- Behind a spin coater's drum, this part turns the waste down into a jar and lets the exhaust air out. It is pushed on and pulled off by hand.
- Datum: the point where the drain pipe's horizontal axis meets the jar's vertical axis.
- Drain pipe: 48.3 mm outside, 38.1 mm bore, ending 31.5 mm before the datum. An O-ring sits 12.5 mm from its end and stands out to 48.9 mm.
- The hinge block round the pipe ends 69.6 mm before the datum.
- Jar lid, polypropylene, joined for good: shoulder 43 mm below the datum, with a spigot 48.3 mm in diameter, 10 mm long, of 36 mm bore.
- Exhaust barb: 3/8 NPT, pointing up and rearward at 45°, its seat 28 mm from the datum.
- Lid, jar and 200 ml of waste hang from it, about 0.3 kg.
- Acetone, isopropanol, photoresist; 400 a year.

The elbow parts liquid from air: the waste drops at the bend, and the exhaust leaves through the outer corner above it. It is milled from a polypropylene block, which withstands the solvents and can be welded to the jar's lid. The bores are made while the block is still square and easy to hold.

Two arms 62 mm in diameter meet in a rounded corner. The inlet's socket is 48.42 mm in bore and 22.5 mm deep, and the pipe stops on a shoulder where the 38.1 mm bore goes on at the same size. The mouth opens to 50 mm, wider than the O-ring, so the ring is squeezed gradually and not cut. It lies 15.6 mm behind the hinge block.

Below, a socket 10.5 mm deep takes the lid's 10 mm spigot, so the lid's shoulder closes on the elbow. Both sockets keep at least 6 mm of wall.

A 26.6 mm flat on the round corner gives the barb's drill and tap a square start.

CAD program (FreeCAD, mm):

```python
"""Drain elbow. Pushes onto the drain pipe, cup down for use; it is turned up or pulled off for transport."""

import math

import FreeCAD as App
import Part
from FreeCAD import Vector

PUSH_PLAY = 0.06  # of sockets that go on by hand, and that an O-ring grips
WELD_GAP = 0.1
DRAIN_D = 48.3
DRAIN_BORE = 38.1
DRAIN_FROM = 117
DRAIN_L = 73.5
ELBOW_Y, ELBOW_R, ELBOW_REACH, ELBOW_DROP, ELBOW_BORE, ELBOW_MOUTH = 222, 31, 54, 43, 36, 50
BARB_SEAT = 28
BARB_SEAT_D = 28
BARB_THREAD_L = 8
CUP_SPIGOT_L = 10
ELBOW_SOCKET_D = DRAIN_D + 2 * PUSH_PLAY
NPT38 = 16.7
NPT_CORE = 15.1


def turn_x(angle):
    return App.Placement(Vector(), App.Rotation(Vector(1, 0, 0), angle))


def move(x, y, z):
    return App.Placement(Vector(x, y, z), App.Rotation())


FLIP = turn_x(180)
TO_FRONT = turn_x(90)


def cylinder(seat, d, depth):
    """Cylinder from the seat down along the seat's -z."""
    shape = Part.makeCylinder(d / 2, depth, Vector(0, 0, -depth))
    shape.Placement = seat
    return shape


inlet, outlet = move(0, -ELBOW_REACH, 0) * TO_FRONT, move(0, 0, -ELBOW_DROP) * FLIP
barb = turn_x(-45) * move(0, 0, BARB_SEAT)

# Quarter ball that rounds the outside of the bend
left, top, right = Vector(-ELBOW_R, 0, 0), Vector(0, ELBOW_R, 0), Vector(ELBOW_R, 0, 0)
half_disc = Part.Face(Part.Wire([
    Part.Arc(right, top, left).toShape(),
    Part.LineSegment(left, right).toShape(),
]))
bend = half_disc.revolve(Vector(0, 0, 0), Vector(1, 0, 0), 90)

elbow = bend.multiFuse([
    cylinder(inlet, 2 * ELBOW_R, ELBOW_REACH),
    cylinder(outlet, 2 * ELBOW_R, ELBOW_DROP),
]).removeSplitter()

# 60 degree lead-in; its tip ends inside the bore
lead_in = Part.makeCone(ELBOW_MOUTH / 2, 0, ELBOW_MOUTH / 2 / math.tan(math.radians(30)),
                        Vector(0, 0, 0), Vector(0, 0, -1))
lead_in.Placement = inlet

for hole in (
    lead_in,
    cylinder(inlet, ELBOW_SOCKET_D, DRAIN_FROM + DRAIN_L - ELBOW_Y + ELBOW_REACH),
    cylinder(inlet, DRAIN_BORE, ELBOW_REACH - 1),
    cylinder(outlet, DRAIN_D + WELD_GAP, CUP_SPIGOT_L + 0.5),
    cylinder(outlet, ELBOW_BORE, ELBOW_DROP + 1),
    cylinder(barb * FLIP, BARB_SEAT_D, 5),
    cylinder(barb, NPT38, BARB_THREAD_L + 3),
    cylinder(barb, NPT_CORE, BARB_SEAT + NPT_CORE / 2),
):
    elbow = elbow.cut(hole)

result = elbow.removeSplitter()
Part.show(result)
```
